- Closes a servo motor's rear and carries its locating bearing, brake and encoder. Datum: joint face on the housing, and the axis. Front is the drive end; angles run anticlockwise from horizontal, seen from there.
- Housing: 176 bore; four M8 on a 200 circle at 36°, 144°, 216° and 324°.
- Bearing 30 x 62 x 16: from 5 in front of the face to 11 behind. A ring 91 across, 5.5 thick, with four M5 threads on a 78 circle at 0°, clamps it.
- Brake: 70 N m, seated 13 in front; pilot 91.9 by 2; four M6 on the 78 circle at 45°; 5 mm dowel at 67.5°.
- Encoder, 58 across: its flat spring has two M3 feet on an 88 circle at 22.5°, 17 behind, and needs 1.5 free in front.
- Lid: 52 behind; spigot 98.9; four M4 on a 112 circle at 45°.
- M23 socket: 35.5 behind, at 110°, seated 56 from the axis; M2.5 screws 19.8 apart.
- Bearing load: 400 N radial, 235 N axial.
- Up to 140 °C, IP65. 3,000 a year.

Shield and encoder room are one gravity die casting in A356. A separate cup would add a sealed joint and a centring error. The die parts at the joint face, with 1.5 of stock on most turned faces.

Spigot, brake pilot and bearing seat are turned from the front. The seat is 15.85 deep, so the bearing stands 0.15 proud and the clamping ring squeezes it. This matters because the aluminium seat loosens when hot. A bearing may be 0.12 narrower, which leaves 0.03, and heat takes 0.02 of that, so the seat's depth is held to ±0.01. The M5 and M6 screws come through counterbores in the encoder room's floor.

The tube is 107 outside and 97 inside. The spring's feet stand on a ledge outside 80, and the floor within lies 1.5 deeper so the spring can move. Four long lugs take the lid's M4 threads. The socket gets a milled flat, and its M2.5 holes are blind so that no water passes the gasket. An O-ring groove in the 175.9 spigot seals the housing.

CAD program (CadQuery, mm):

```python
"""Rear shield. z = 0 is the joint face on the housing; z points to the drive end, y up."""

import math
import cadquery as cq

FLANGE_T = 16
HOUSING_L = 361
REAR_X = -FLANGE_T - HOUSING_L
REAR_SEAT_D = 176
SHIELD_PCD = 200
REAR_SCREW_ANGLES = (36, 144, 216, 324)
FRONT_SCREW_ANGLES = (54, 126, 234, 306)
SPIGOT_L = 10
SPIGOT_PLAY = 0.1
CORD_GROOVE_W = 2.7
CORD_GROOVE_DEPTH = 1.5
STOCK = 1.5  # machining allowance on the shields
DRAFT = 2  # gravity die
CLEARANCE = {2.5: 2.7, 3: 3.4, 4: 4.5, 5: 5.5, 6: 6.6, 8: 9}
PITCH = {2.5: 0.45, 3: 0.5, 4: 0.7, 5: 0.8, 6: 1, 8: 1.25, 12: 1.75}
REAR_BEARING, REAR_BEARING_X = (30, 62, 16), -388
RIM_D, RIM_T, EAR_R, BLIND_EAR_R = 189, 8, 7, 5.5
CONE_Z, TUBE_D, TUBE_Z = -13, 107, -52
RIM_EDGE_R, ROOT_BLEND = 0.8, 2.5
LID_PCD, LUG_W, LID_THREAD_L = 112, 9.5, 10
ROOM_D, ROOM_Z, LID_SEAT_D, LID_SEAT_L = 97, -17, 99, 8
LEDGE_D, LEDGE_H = 80, 1.5  # the torque spring stands on this ledge, clear of the floor
REAR_HUB_D, REAR_RIM_D, REAR_LIP_D = 108, 162, 54
BRAKE_SEAT_Z = 13
BRAKE_PILOT_D = 92
HUB_PCD = 78
RETAINER_Z = REAR_BEARING_X + REAR_BEARING[2] - REAR_X
RETAINER_GAP = 0.15  # the outer ring stands proud of its seat, so that the retainer squeezes it and lands on its rim before it yields
HUB_COUNTERBORE_D, HUB_COUNTERBORE_L = {5: 10, 6: 11}, {5: 7.3, 6: 7.5}
DOWEL_D = 5
DOWEL_DEPTH = 8
DOWEL_PRESS = 0.02
DOWEL_ANGLE = 67.5
SOCKET_X, SOCKET_ANGLE, PAD_R, PAD_W, PAD_Z = -412.5, 110, 56, 34, -15
SOCKET_SCREWS = 19.8
SOCKET_HOLE = 18
SOCKET_THREAD_L = 5
SPRING_ANGLE = 22.5
SPRING_PCD = 88
SPRING_THREAD_L = 7


def polar(radius, angle):
    return radius * math.cos(math.radians(angle)), radius * math.sin(math.radians(angle))


def rise(length, angle):
    return length * math.tan(math.radians(angle))


def turned(*points, radii=None):
    """A round piece from half of its section, as (radius, z); radii rounds the corners of those numbers."""
    half = cq.Sketch().polygon([*points, points[0]])
    for corner, radius in (radii or {}).items():
        half = half.vertices(cq.selectors.NearestToPointSelector((*points[corner], 0))).fillet(radius).reset()
    return cq.Workplane("XZ").placeSketch(half).revolve(360, (0, 0, 0), (0, 1, 0))


def ring(inner, outer, low, high):
    return turned((inner, low), (outer, low), (outer, high), (inner, high))


def drill_depth(d, thread):
    """Full-diameter depth of a blind tap hole: three pitches beyond the thread."""
    return thread + 3 * PITCH[d]


def tapped_hole(d, thread):
    """A blind tapped hole that goes down from z = 0, with its tap drill's point."""
    core, depth = (d - PITCH[d]) / 2, drill_depth(d, thread)
    return turned((0, 0), (d / 2, 0), (d / 2, -thread), (core, -thread), (core, -depth), (0, -depth - rise(core, 20)))


def flipped(hole):
    return hole.rotate((0, 0, 0), (1, 0, 0), 180)


def repeated(tool, plane, places):
    """The tool at each of the places on a plane."""
    return cq.Workplane(plane).pushPoints(places).eachpoint(lambda loc: tool.val().moved(loc), True)


def level(z):
    return cq.Plane((0, 0, z), (1, 0, 0), (0, 0, 1))


REAR_SCREWS = [polar(SHIELD_PCD / 2, a) for a in REAR_SCREW_ANGLES]
LID_SCREWS = [polar(LID_PCD / 2, 45 + 90 * i) for i in range(4)]
BRAKE_SCREWS = [polar(HUB_PCD / 2, 45 + 90 * i) for i in range(4)]
RETAINER_SCREWS = [polar(HUB_PCD / 2, 90 * i) for i in range(4)]
SPRING_SCREWS = [polar(SPRING_PCD / 2, SPRING_ANGLE + a) for a in (0, 180)]
DOWEL_AT = polar(HUB_PCD / 2, DOWEL_ANGLE)
SOCKET_HOLES = [(u * SOCKET_SCREWS / 2, v * SOCKET_SCREWS / 2) for u in (-1, 1) for v in (-1, 1)]
PAD = cq.Plane((*polar(PAD_R, SOCKET_ANGLE), SOCKET_X - REAR_X), (0, 0, 1), (*polar(1, SOCKET_ANGLE), 0))


def spigot(seat, face, way, length=SPIGOT_L):
    """A spigot's outline from its face to its end, with a lead-in; way is the direction in which it stands."""
    r = (seat - SPIGOT_PLAY) / 2
    return [(r, face), (r, face + way * (length - 1)), (r - 0.6, face + way * length)]


def cord_groove(seat, face, way, start=3.5):
    """An O-ring's groove in such a spigot: floor radius, lower and upper z."""
    return (seat / 2 - CORD_GROOVE_DEPTH, *sorted((face + way * start, face + way * (start + CORD_GROOVE_W))))


REAR_SPIGOT = spigot(REAR_SEAT_D, 0, 1)
REAR_GROOVE = cord_groove(REAR_SEAT_D, 0, 1)
REAR_BORE = [
    (BRAKE_PILOT_D / 2 + 0.5, BRAKE_SEAT_Z), (BRAKE_PILOT_D / 2, BRAKE_SEAT_Z - 0.5), (BRAKE_PILOT_D / 2, RETAINER_Z - RETAINER_GAP),
    (REAR_BEARING[1] / 2 + 0.6, RETAINER_Z - RETAINER_GAP), (REAR_BEARING[1] / 2, RETAINER_Z - RETAINER_GAP - 1), (REAR_BEARING[1] / 2, REAR_BEARING_X - REAR_X),
    (REAR_LIP_D / 2, REAR_BEARING_X - REAR_X), (REAR_LIP_D / 2, ROOM_Z - STOCK - 1)]
ENCODER_ROOM = [
    (LID_SEAT_D / 2 + 0.7, TUBE_Z), (LID_SEAT_D / 2, TUBE_Z + 1.3), (LID_SEAT_D / 2, TUBE_Z + LID_SEAT_L),
    (ROOM_D / 2, TUBE_Z + LID_SEAT_L + 1), (ROOM_D / 2, ROOM_Z), (LEDGE_D / 2, ROOM_Z), (LEDGE_D / 2 - 0.5, ROOM_Z + LEDGE_H)]
RIM_REACH = SHIELD_PCD / 2 + EAR_R + 2
LUG_REACH = LID_PCD / 2 + LUG_W / 2 + 3


def rim_outline(z, inset=0):
    """A round rim with a screw ear and a blind ear at each corner recess of the housing, drawn in by the inset."""
    rim, blend = RIM_D / 2 - inset, 2 + inset
    ears = sorted([(a, EAR_R - inset) for a in REAR_SCREW_ANGLES] + [(a, BLIND_EAR_R - inset) for a in FRONT_SCREW_ANGLES])

    def spread(radius):
        """Angle from an ear's axis to the centre of its blend into the rim."""
        return math.degrees(math.asin((radius + blend) / (rim + blend)))

    before, radius = ears[-1]
    outline = cq.Workplane(level(z)).moveTo(*polar(rim, before + spread(radius)))
    before -= 360
    for angle, radius in ears:
        def at(along, across):
            (x, y), (u, v) = polar(along, angle), polar(across, angle + 90)
            return x + u, y + v

        half = spread(radius)
        root = (rim + blend) * math.cos(math.radians(half))
        u, v = polar(blend, 135 - half / 2)
        mid, side = root + u, radius + blend - v
        outline = (
            outline
            .threePointArc(polar(rim, (before + angle) / 2), polar(rim, angle - half))
            .threePointArc(at(mid, -side), at(root, -radius))
            .lineTo(*at(SHIELD_PCD / 2, -radius))
            .threePointArc(at(SHIELD_PCD / 2 + radius, 0), at(SHIELD_PCD / 2, radius))
            .lineTo(*at(root, radius))
            .threePointArc(at(mid, side), polar(rim, angle + half))
        )
        before = angle
    return outline.close().val()


def rear_shield_casting():
    """As it leaves the die, which parts at the joint face."""
    end, hub, tube = SPIGOT_L + STOCK, BRAKE_SEAT_Z + STOCK, TUBE_Z - STOCK
    seat, room, pilot = REAR_SEAT_D / 2 + STOCK, ROOM_D / 2 - 1, BRAKE_PILOT_D / 2 - STOCK
    bore, lip, step = REAR_BEARING[1] / 2 - STOCK, REAR_LIP_D / 2 - STOCK, REAR_BEARING_X - REAR_X + STOCK
    root = TUBE_D / 2 + rise(CONE_Z - tube, 1.2)
    rim = cq.Solid.makeLoft([rim_outline(STOCK), rim_outline(-RIM_T, rise(RIM_T + STOCK, DRAFT))], True)
    shield = cq.Workplane(obj=rim).faces("<Z").edges().fillet(RIM_EDGE_R)
    shield = shield.union(turned(
        (0, -RIM_T), (RIM_D / 2 - 3, -RIM_T), (root + ROOT_BLEND, CONE_Z), (root, CONE_Z - ROOT_BLEND), (TUBE_D / 2, tube), (0, tube), radii={2: 2, 3: 2}))
    lug, blend = LUG_W + 2 * rise(-RIM_T - tube, 1.2), ROOT_BLEND - RIM_T - CONE_Z
    for wide, high, taper in ((lug, -RIM_T - tube, 1.2), (lug + 2 * blend - 1, blend, 45)):  # four lugs for the lid's screws, and their blends
        shield = shield.union(
            cq.Workplane(level(-RIM_T)).polarArray(LID_PCD / 2 - 4, 45, 360, 4).slot2D(8 + wide, wide).extrude(-high, taper=taper))
    pad = (  # pad for the encoder socket
        cq.Workplane(cq.Plane((*polar(PAD_R - 8, SOCKET_ANGLE), -RIM_T), (*polar(1, SOCKET_ANGLE), 0), (0, 0, 1)))
        .placeSketch(cq.Sketch().rect(21, PAD_W).vertices().fillet(1.5))
        .extrude(tube + RIM_T, taper=1.2)
    )
    return (
        shield.union(pad)
        .union(turned((0, STOCK), (seat + rise(10, DRAFT), STOCK), (seat, end), (REAR_HUB_D / 2, end), (REAR_HUB_D / 2 - 0.2, hub), (0, hub)))
        .cut(turned((REAR_HUB_D / 2, end), (REAR_HUB_D / 2 + rise(17, DRAFT), CONE_Z + 7), (REAR_RIM_D / 2, 6 - RIM_T), (REAR_RIM_D / 2 + rise(13, DRAFT), end),
                    radii={1: 3, 2: 3}))
        .cut(turned((0, hub), (pilot, hub), (pilot - rise(8, DRAFT), RETAINER_Z + STOCK), (bore, RETAINER_Z + STOCK), (bore - rise(16, DRAFT), step),
                    (lip, step), (lip - rise(9, DRAFT), ROOM_Z - STOCK), (room - rise(35, DRAFT), ROOM_Z - STOCK), (room, tube), (0, tube),
                    radii={2: 2, 4: 2, 7: 3}))
    )


def dowel_hole():
    """Reamed for a press fit, down from z = 0, with its drill's point."""
    r, depth = (DOWEL_D - DOWEL_PRESS) / 2, DOWEL_DEPTH + 1
    return turned((0, 0), (r, 0), (r, -depth), (0, -depth - rise(r, 20)))


shield = (
    rear_shield_casting()
    .cut(turned((RIM_REACH, 0), *REAR_SPIGOT, (REAR_RIM_D / 2 - 2, SPIGOT_L), (REAR_RIM_D / 2 - 2, SPIGOT_L + 3), (RIM_REACH, SPIGOT_L + 3)))
    .cut(ring(REAR_GROOVE[0], REAR_SEAT_D / 2, *REAR_GROOVE[1:]))
    .cut(turned((0, BRAKE_SEAT_Z + 3), (REAR_HUB_D / 2 + 2, BRAKE_SEAT_Z + 3), (REAR_HUB_D / 2 + 2, BRAKE_SEAT_Z), *REAR_BORE, (0, REAR_BORE[-1][1])))
    .cut(turned((0, TUBE_Z - 3), (LUG_REACH, TUBE_Z - 3), (LUG_REACH, TUBE_Z), *ENCODER_ROOM, (0, ROOM_Z + LEDGE_H)))
    .cut(cq.Workplane("XY").pushPoints(REAR_SCREWS).circle(CLEARANCE[8] / 2).extrude(2 * RIM_T, both=True))
)
for d, places in ((6, BRAKE_SCREWS), (5, RETAINER_SCREWS)):
    screws = cq.Workplane(level(ROOM_Z)).pushPoints(places)
    shield = shield.cut(screws.circle(HUB_COUNTERBORE_D[d] / 2).extrude(HUB_COUNTERBORE_L[d], both=True))
    screws = cq.Workplane(level(ROOM_Z)).pushPoints(places)
    shield = shield.cut(screws.circle(CLEARANCE[d] / 2).extrude(RETAINER_Z - ROOM_Z, both=True))

seat_l = PAD_Z - TUBE_Z + 2
shield = (
    shield
    .cut(dowel_hole().translate((*DOWEL_AT, RETAINER_Z - RETAINER_GAP)))
    .cut(repeated(flipped(tapped_hole(3, SPRING_THREAD_L)), level(ROOM_Z), SPRING_SCREWS))
    .cut(repeated(flipped(tapped_hole(4, LID_THREAD_L)), level(TUBE_Z), LID_SCREWS))
    # the socket's seat is milled flat
    .cut(cq.Workplane(PAD).moveTo(PAD_Z - PAD.origin.z - seat_l / 2, 0).rect(seat_l, PAD_W + 2).extrude(4))
    .cut(cq.Workplane(PAD).circle(SOCKET_HOLE / 2).extrude(-12))
    # blind, so that no water passes the gasket
    .cut(repeated(tapped_hole(2.5, SOCKET_THREAD_L), PAD, SOCKET_HOLES))
)

result = shield
```
